A 7.4 V lithium polymer pack rides above two servos in a toy robot that often falls over. This part encloses it, insulates it and must not feed a flame.

Datum: the rear plate's inner face, level with the pack's middle; x across, y up, z forward, in mm.

- Pack: 30 × 16 × 33, 30 g. It swells slightly with age. Foam pads above, below and at its rear end are 1.5 thick and work at about 1.
- Its lead, five wires 6.5 wide in all, leaves the underside 2 from the pack's rear end.
- The rear plate closes the open end; it has screw holes at x ±13, y −15.
- Servo tops at y −12.6, x ±9.4 to ±21.6, from z 9.8 forward.
- Lid board at y 13, with four soldered pin ends down to y 11.6 at z 30; a connector at z 36.7.
- 2,000 a year, with tooling recovered in the first year.

A closed insulating box with bosses is a natural moulding, and flame-rated ABS suits a lithium pack. The tool must stay cheap, so every feature draws along z, the outside and the room with 0.5° of draft, and the mould needs two halves and no slides.

The room is 31.6 × 18.4 at the mouth and 34 deep: the pack's 33 plus 1 for the end pad. The pads above and below are squeezed to about 1 mm, hold the pack and give as it swells. Walls of 1.5 make the outside 34.6 × 21.4 × 35.5, which clears the lid board by 2.3, its pin ends by about 1.2 and the connector by 1.2.

The lead leaves by a floor notch 10 wide, open at the mouth, so the pack slides in with its lead on.

Two lugs carry 5 mm bosses with 1.75 pilots for 2.2 mm tapping screws. They end at z 6, short of the servos. A thin skid above each servo stops about 0.4 short of it, so in a hard fall the box lands there before its lugs bend far.

The model, in build123d:

```python
"""Cell holder."""

from build123d import *

SERVO_UP, SERVO_DOWN = 6.8, 15.9
EAR_T = 2.5
COLLAR_H = 4
SPLINE_H = 3
SPLINE_TOP = SERVO_UP + COLLAR_H + SPLINE_H
HORN_FACE = SPLINE_TOP + 1.2
LEG_TOP = 37
HIP_EAR_Z = LEG_TOP + HORN_FACE
SPACER_H = 1.5
DECK_Z = HIP_EAR_Z - EAR_T - SPACER_H
CELL_L = 33
PAD_SQUEEZED = 1
HOLDER_W, HOLDER_H, HOLDER_R, HOLDER_WALL, DRAFT = 34.6, 21.4, 3, 1.5, 0.5  # at its mouth
HOLDER_DEPTH = PAD_SQUEEZED + CELL_L
HOLDER_Z = DECK_Z + 32.5
LEAD_NOTCH_W, LEAD_NOTCH_L = 10, 9
LUG_X, LUG_DROP, LUG_W, BOSS_D, BOSS_H, ROOT_R = 13, 15, 8, 5, 6, 0.5
HOLDER_PILOT = 1.75
SKID_T, SKID_L, SKID_PLAY = 1.2, 16, 0.3
SKID_DROP = HOLDER_Z - HIP_EAR_Z - SERVO_DOWN - SKID_PLAY


def outline(corners, plane=Plane.XY):
    """A closed outline through corners (u, v), or (u, v, radius) where they are rounded."""
    with BuildSketch(plane) as sketch:
        with BuildLine():
            Polyline(*[c[:2] for c in corners], close=True)
        make_face()
        for u, v, radius in (c for c in corners if len(c) == 3):
            fillet(sketch.vertices().sort_by_distance((u, v, 0))[0], radius)
    return sketch.sketch


def across_y(y):
    """The level plane at y; it faces down."""
    return Plane.XZ.offset(-y)


def holder_outside():
    """The holder before it is hollowed: a box, and under it two lugs, each with a screw boss and a skid that stops on a hip servo in a fall."""
    floor = -HOLDER_H / 2 + HOLDER_WALL / 2
    lugs = [(s * LUG_X, -LUG_DROP) for s in (1, -1)]
    with BuildPart() as outside:
        with BuildSketch():
            RectangleRounded(HOLDER_W, HOLDER_H, HOLDER_R)
        extrude(amount=HOLDER_DEPTH + HOLDER_WALL, taper=DRAFT)
        fillet(outside.faces().sort_by(Axis.Z)[-1].edges(), 1.5 * HOLDER_WALL)
        with BuildSketch():
            with Locations(*[(x, y + LUG_W / 2) for x, y in lugs]):
                SlotCenterToCenter(LUG_W, LUG_W, rotation=90)
        extrude(amount=HOLDER_WALL, taper=DRAFT)
        fillet(outside.edges(Select.NEW).group_by(Axis.Z)[-1], ROOT_R)
        with BuildSketch():
            with Locations(*lugs):
                Circle(BOSS_D / 2)
        extrude(amount=BOSS_H, taper=DRAFT)
        fillet(outside.edges(Select.NEW).group_by(Axis.Z)[-1], ROOT_R)
        for drop, length in ((LUG_DROP, BOSS_H), (SKID_DROP, SKID_L)):
            with BuildSketch():
                with Locations(*[(x, floor) for x, _ in lugs]):
                    Rectangle(SKID_T, drop + floor, align=(Align.CENTER, Align.MAX))
            extrude(amount=length, taper=DRAFT)
    return outside.part


with BuildPart() as room:
    with BuildSketch():
        RectangleRounded(HOLDER_W - 2 * HOLDER_WALL, HOLDER_H - 2 * HOLDER_WALL, HOLDER_R - HOLDER_WALL)
    extrude(amount=HOLDER_DEPTH, taper=DRAFT)
    fillet(room.faces().sort_by(Axis.Z)[-1].edges(), HOLDER_WALL / 2)
with BuildPart() as holder:
    add(holder_outside())
    add(room.part, mode=Mode.SUBTRACT)
    half = LEAD_NOTCH_W / 2
    notch = [(-half, 0), (half, 0), (half - 0.5, LEAD_NOTCH_L, 2), (0.5 - half, LEAD_NOTCH_L, 2)]  # the pack's lead leaves through the floor
    extrude(outline(notch, across_y(-HOLDER_H / 2)), 2 * HOLDER_WALL, dir=(0, 1, 0), mode=Mode.SUBTRACT)
    with BuildSketch():
        with Locations(*[(s * LUG_X, -LUG_DROP) for s in (1, -1)]):
            Circle(HOLDER_PILOT / 2)
    extrude(amount=BOSS_H, mode=Mode.SUBTRACT)

result = holder.part
```
